- Clamps the rubber blade of a squeegee to its rail, behind a pavement-washing robot.
- Datum: middle of the rail's front face, which is 850 mm long and 31.75 high.
- The blade is 4 mm thick, and its upper edge lies 14 mm above the middle. Below the clamp it must be free to bend.
- Six M5 button-head screws go through strip and blade into a threaded bar inside the rail, on the middle line at ±60, ±230 and ±380 mm.
- The rubber should be squeezed by 0.5 mm.
- The rail breaks away when either end is pulled with about 200 N.
- Constant spray, grit, and a new blade now and then. 100 a year.

A plain straight strip is enough, but it must be a thick one: the rail backs only the rubber, and between the screws the strip must be stiff by itself. It is sawn from cold-drawn 12 mm square bar of stainless 304, drilled and deburred. That can stay bare in the spray, and has no coat for the screw heads to break each time the blade is changed.

It is as long as the rail, 850 mm, so the blade is held out to the rail's ends. The 12 mm height covers 6 mm above and below the screws: it stays under the blade's upper edge and leaves the lower part free to bend.

Six 5.5 mm holes match the screws. The widest gap between them is 170 mm, and there a strip 20 mm high and 1.9 mm thick is too weak. Rubber that is gripped on both faces can bulge only at its edges, so to squeeze 4 mm of it by 0.5 mm under a 20 mm strip takes up to 3.6 MPa (at a modulus of 3 MPa), or 72 N on each mm of the strip's length. The thin strip bows away from that, so midway between the screws it doesn't squeeze the rubber at all. A thicker one of the same height would load each screw with up to 12 kN, which is too much for M5. So it is a bar of 12 x 12 mm, which still covers the 9.5 mm screw heads. Under it the rubber takes up to 1.6 MPa, or 20 N/mm, which bows the bar by only about 0.1 mm and loads each screw with about 3 kN. Beside the holes the bar bears up to about 300 MPa, so it is cold-drawn: annealed 304 can yield at little over 200. I ask the designer of the screws for M5 x 25: 12 mm of bar, 3.5 of squeezed rubber and 4 of rail wall leave 5.5 mm, enough to fill the 4.8 mm threaded bar. I will check the grip on the first blade. The corners are rounded to 3 mm, as hands work here.

CAD program (FreeCAD, mm):

```python
"""Blade strip. x runs along the rail and y up; its back lies on z = 0, which is 3.5 mm in front of the rail's face."""

import FreeCAD as App
import Part
from FreeCAD import Vector

BAR = 12  # square, cold-drawn; a thin strip would bow off the rubber between its screws
CLEAR = {3: 3.4, 3.5: 4, 4: 4.5, 5: 5.5, 6: 6.6, 8: 9, 10: 11}  # clearance holes
SQUEEGEE_HALF = 425
BLADE_SCREW_YS = (-380, -230, -60, 60, 230, 380)


def oblong_plate(width, height, t, radius):
    """A flat piece on z = 0 with round corners."""
    box = Part.makeBox(width, height, t, Vector(-width / 2, -height / 2, 0))
    corners = [e for e in box.Edges if abs(e.Vertexes[0].Z - e.Vertexes[-1].Z) > t / 2]
    return box.makeFillet(radius, corners)


length = 2 * SQUEEGEE_HALF
places = BLADE_SCREW_YS

strip = oblong_plate(length, BAR, BAR, 3)
holes = [Part.makeCylinder(CLEAR[5] / 2, BAR + 2, Vector(p, 0, -1)) for p in places]

result = strip.cut(holes)
Part.show(result)
```
